Long stems that a flail rotor carries round need a fixed counter edge under the hood's front, to break them before they wrap. The hood is 1,062 mm wide between its side walls, and its 3 mm sheet lies 222 mm from the rotor's axis there; 29 pairs of knives stand at 34.5 mm pitch, symmetrical about the middle, and swing out to a 175 mm radius. A jammed stem can press on one point with the rotor's full 119 N m, which is 680 N at the knife tips, among stones and wet grass; 200 are built a year.

Between hood and knives there are 47 mm. A toothed bar fills part of that: 4.76 mm S235, laser-cut in one piece and welded on edge under the hood. Separate teeth would mean 29 parts to place.

The bar is 1,060 mm long, which leaves 1 mm at each side wall. A 12 mm strip carries one tooth for each pair of knives, 24 mm wide at its root and nominally 16 mm high, on the same 34.5 mm pitch. With the tips rounded by 2 mm, the bar is nearly 27 mm deep, and about 20 mm stay free to the knives.

If 680 N presses on one tip and a single pitch of bar resists at the weld, the stress is 680 × 26.7 / (34.5 × 4.76² / 6) = 139 MPa, below the yield of S235. A sudden jam hits harder, so a tooth may bend, and has room to do so.

The part in CadQuery (millimetres):

```python
"""Shear bar. Counter teeth under the hood's front. Drawn flat: y = 0 is the edge welded to the hood, and the teeth point to +y, which is down toward the rotor."""

import cadquery as cq

PLATE = 4.76
HOOD_X = 531
STATIONS = 29
STATION_PITCH = 34.5

KNIFE_STATIONS = [(k - (STATIONS - 1) / 2) * STATION_PITCH for k in range(STATIONS)]

teeth = [point for x in KNIFE_STATIONS for point in ((x - 12, 12), (x, 12 + 16), (x + 12, 12))]

bar = (
    cq.Workplane("XY")
    .polyline([(HOOD_X - 1, 0), (1 - HOOD_X, 0), (1 - HOOD_X, 12), *teeth, (HOOD_X - 1, 12)])
    .close()
    .extrude(PLATE)
    .edges("|Z")
    .edges(">Y")  # the tips of the teeth
    .fillet(2)
)

result = bar
```
